A robot's mop motor should spin the pad when it runs forward and lift it when it runs backward. Your gear makes the difference. Heights are from the gear case's floor, plus being downward.

A 12-tooth pinion, module 0.6, 20°, drives it from 21.6 mm away at 5:1, spanning +7.8 to +12.3. It hangs in a 6802 bearing (15 × 24 × 5) from -6.6 to -1.6 and may use an 11.2 mm hole in the cover, from +12.45 down. There is room up to -7.7, and down to +15.2, where the raised pad's holder comes. The pinion is one piece with a 42-tooth wheel, which from +4.8 to +7.8 comes within 8.55 mm of your gear's axis.

The pad's shaft, 5.98 mm across, slides through the middle with a cross pin 2.5 × 12 mm. Mopping is clockwise seen from above. Backward, a clutch holds the shaft still. The pad must rise 10.5 mm, and have 2 mm spare below the floor for uneven boards. A spring pushes down with 8 N.

0.2 N m, 0.4 at stall; damp; 200,000 a year.

With the shaft held, a turning gear can lift the cross pin if the pin lies on a ramp. So the gear carries a tube with two helical ramps inside, half a turn apart, one for each end of the pin.

Each ramp climbs 12.6 mm in 120°: 10.5 mm of lift and 2.1 mm spare, so on the floor the pin floats and only the spring and the pad's own weight press it down. Run forward, the pin lies against the wall at the ramp's low end and the pad spins. Raising 8 N takes 8 × 37.8 / 2π = 48 N mm before friction, well within 0.2 N m.

Acetal slides well on steel, and the 60 teeth see only 0.4 N m / 18 mm = 22 N.

The tube is 15 mm across where the bearing sits, and an 11 mm nose runs in the cover's hole, so the gear is held at both ends. The bore guides the shaft with 0.07 mm all round. Above the ramps the slots are open to the tube's end, so a straight core forms them without unscrewing.

The part in FreeCAD (millimetres):

```python
"""Right mop gear."""

import FreeCAD as App
import Part
from FreeCAD import Vector
from math import acos, cos, degrees, pi, radians, sin, tan

LAND = 2.9
MODULE = 0.6
OUTPUT = 60
SHIFT, BACKLASH = 0.15, 0.14
OUTPUT_Z = 8.4
OUTPUT_FACE = 3.9


def polar(r, angle):
    return Vector(r * cos(radians(angle)), r * sin(radians(angle)), 0)


MOP_CASE_Z = 39
MOP_LIFT = 10.5
MOP_FLOAT = 2.1
RAMP_TURN = 120
RAMP_Z = 29.6
MOP_TUBE_TOP = 46.4
MOP_STROKE = MOP_LIFT + MOP_FLOAT


def teeth(count):
    """A 20 degree involute gear with a tooth on +x."""
    shift, pressure = -SHIFT, radians(20)
    pitch = MODULE * count / 2
    base, tip, root = pitch * cos(pressure), pitch + MODULE * (0.9 + shift), pitch - MODULE * (1.25 - shift)
    thick = MODULE * (pi / 2 + 2 * shift * tan(pressure)) - BACKLASH / 2

    def half(r):
        a = acos(base / r)
        return degrees(thick / 2 / pitch + tan(pressure) - pressure - tan(a) + a)

    edges, corners = [], []
    for k in range(count):
        at = 360 * k / count
        rise, fall = ([polar(r, at + way * half(r)) for r in (root, (root + tip) / 2, tip)] for way in (-1, 1))
        if corners:
            edges.append(Part.LineSegment(corners[-1], rise[0]).toShape())
        edges.append(Part.Arc(*rise).toShape())
        edges.append(Part.LineSegment(rise[2], fall[2]).toShape())
        edges.append(Part.Arc(*fall[::-1]).toShape())
        corners += [rise[0], fall[0]]
    edges.append(Part.LineSegment(corners[-1], corners[0]).toShape())
    return Part.Face(Part.Wire(edges))


def turned(profile):
    """The profile (r, z) revolved about an upright axis."""
    wire = Part.makePolygon([Vector(r, 0, z) for r, z in profile], True)
    return Part.Face(wire).revolve(Vector(0, 0, 0), Vector(0, 0, 1), 360)


def output_wheel():
    wheel = teeth(OUTPUT).translated(Vector(0, 0, OUTPUT_Z)).extrude(Vector(0, 0, OUTPUT_FACE))
    return wheel.cut(turned([(9, OUTPUT_Z), (15.4, OUTPUT_Z), (15.2, OUTPUT_Z + 1.8), (9.2, OUTPUT_Z + 1.8)]))


MOP_NOSE_R = 5.5
MOP_NOSE_END = 14.8


def sunk(z):
    """A height above the floor, in the mop gear case's frame."""
    return MOP_CASE_Z - z


RAMP_LEAD, RAMP_END = MOP_STROKE * 360 / RAMP_TURN, 17


def make_right_mop_gear():
    """Two ramps inside its tube lift the shaft's cross pin when the motor runs backward."""
    top = sunk(MOP_TUBE_TOP)

    def section(half, angle, lean):
        floor = sunk(RAMP_Z + RAMP_LEAD * angle / 360)
        points = [Vector(3, 0, floor), Vector(6.2, 0, floor), Vector(6.42, lean, top - 1), Vector(3, lean, top - 1)]
        return Part.makePolygon(points, True).rotated(Vector(0, 0, 0), Vector(0, 0, 1), half + angle)

    tube = turned([(0, OUTPUT_Z), (8.3, OUTPUT_Z), (8.1, -1.6), (7.5, -1.6), (7.5, -1.6 - LAND), (7.35, top), (0, top)])
    nose = Part.makeCylinder(MOP_NOSE_R, MOP_NOSE_END - 12.3, Vector(0, 0, 12.3))
    gear = output_wheel().multiFuse([tube, nose]).removeSplitter()
    gear = gear.cut(turned([(0, MOP_NOSE_END), (3.06, MOP_NOSE_END), (3.06, 11.9), (4.2, 11.6), (4.45, top), (0, top)]))
    steps = [(-RAMP_END + k * (RAMP_TURN + 2 * RAMP_END) / 16, 0.03 * (k - 8)) for k in range(17)]
    ramps = [Part.makeLoft([section(half, angle, lean) for angle, lean in steps], True, False, False, 8) for half in (0, 180)]
    return gear.cut(ramps).removeSplitter()


result = make_right_mop_gear()
Part.show(result)
```
